We need a seal between a motor controller's housing and its finned lid. The controller rides on a drone arm in water spray.

Housing and lid are both 100 by 45 mm with 4 mm corner radii. The housing's rim is 2.5 mm wide, but widens at each corner into a screw boss 9.5 mm square. The lid screws are 4.5 mm in from both edges. Round each screw the lid has a foot 5 mm in diameter, which stands on the boss and holds the lid 1.3 mm above the rim.

The lid is only 2.5 mm thick between its screws, so the seal must not push hard enough to bow it. Water may come in along the screws, and it must not get from there into the housing. 800 a year.

The feet fix the gap at 1.3 mm, so the seal only has to be thicker and soft. I choose closed-cell foam, 2 mm thick: it is pressed by 35%, yet pushes too little to bow the lid. Die cutting suits a flat shape with narrow lands.

The outline follows the housing. The opening follows the rim's inner edge but is 0.6 mm smaller, so foam laid up to 0.6 mm too far out on one side still reaches the rim's inner edge there. On the opposite side it then bares up to 0.6 mm of the rim's outer edge, and 1.9 mm still seals. That makes the land 3.1 mm wide.

Water can follow the screws, so they must stand outside the seal. Each corner is notched 7.15 mm in from both edges, which clears the feet by 0.15 mm. Die-cut foam can be further out than that, so order it with an adhesive back and stick it to the lid first, easing its corners round the feet: loose foam would drop off as the lid is turned over, and foam caught under a foot would lift the lid. The foam then runs round the inner side of each boss, still about 3 mm wide, and makes one closed loop.

CAD program (build123d, mm):

```python
"""Lid gasket. x = 0 is the rotor's axis, 47 mm beyond one end of the gasket; y = 0 is its middle and z = 0 its underside."""

import math
from build123d import *

R_SMALL = 3.2
ESC_IN, ESC_OUT, ESC_W, ESC_WALL = -147, -47, 45, 2.5
ESC_WELL_W = 26
ESC_MID = (ESC_IN + ESC_OUT) / 2
LID_SCREWS = [(x, y) for x in (ESC_IN + 4.5, ESC_OUT - 4.5) for y in (-18, 18)]
GASKET_T = 2
LID_STOP_D = 5  # feet under the lid's screws set the gasket's squeeze


def outline(*corners):
    """A face through corners (u, v) or (u, v, radius)."""
    with BuildSketch() as face:
        Polygon(*[c[:2] for c in corners], align=None)
        for u, v, radius in (c for c in corners if len(c) == 3):
            fillet(face.vertices().sort_by_distance((u, v, 0))[0], radius)
    return face.sketch if face.face().normal_at().Z > 0 else Sketch([-face.face()])


def windows(spots, width, height, radius=R_SMALL):
    with Locations(*spots):
        RectangleRounded(width, height, radius, mode=Mode.SUBTRACT)


def mirrored_outline(*corners):
    return outline(*corners, *[(c[0], -c[1], *c[2:]) for c in reversed(corners)])


def esc_room(inset=0):
    """The housing's opening, which goes round the four screw bosses."""
    a, b, side, well = ESC_IN + ESC_WALL + inset, ESC_OUT - ESC_WALL - inset, ESC_W / 2 - ESC_WALL - inset, ESC_WELL_W / 2 - inset
    r, boss = R_SMALL, 7
    return mirrored_outline((a, well, r), (a + boss, well, r), (a + boss, side, r), (b - boss, side, r), (b - boss, well, r), (b, well, r))


def esc_plan():
    return mirrored_outline((ESC_IN, ESC_W / 2, 4), (ESC_OUT, ESC_W / 2, 4))


with BuildPart() as part:
    with BuildSketch():
        add(esc_plan())
        add(esc_room(0.6), mode=Mode.SUBTRACT)
        # The lid's screws stand outside the seal
        windows([(x + math.copysign(3, x - ESC_MID), y + math.copysign(3, y)) for x, y in LID_SCREWS], LID_STOP_D + 6.3, LID_STOP_D + 6.3, LID_STOP_D / 2)
    extrude(amount=GASKET_T)

result = part.part
```
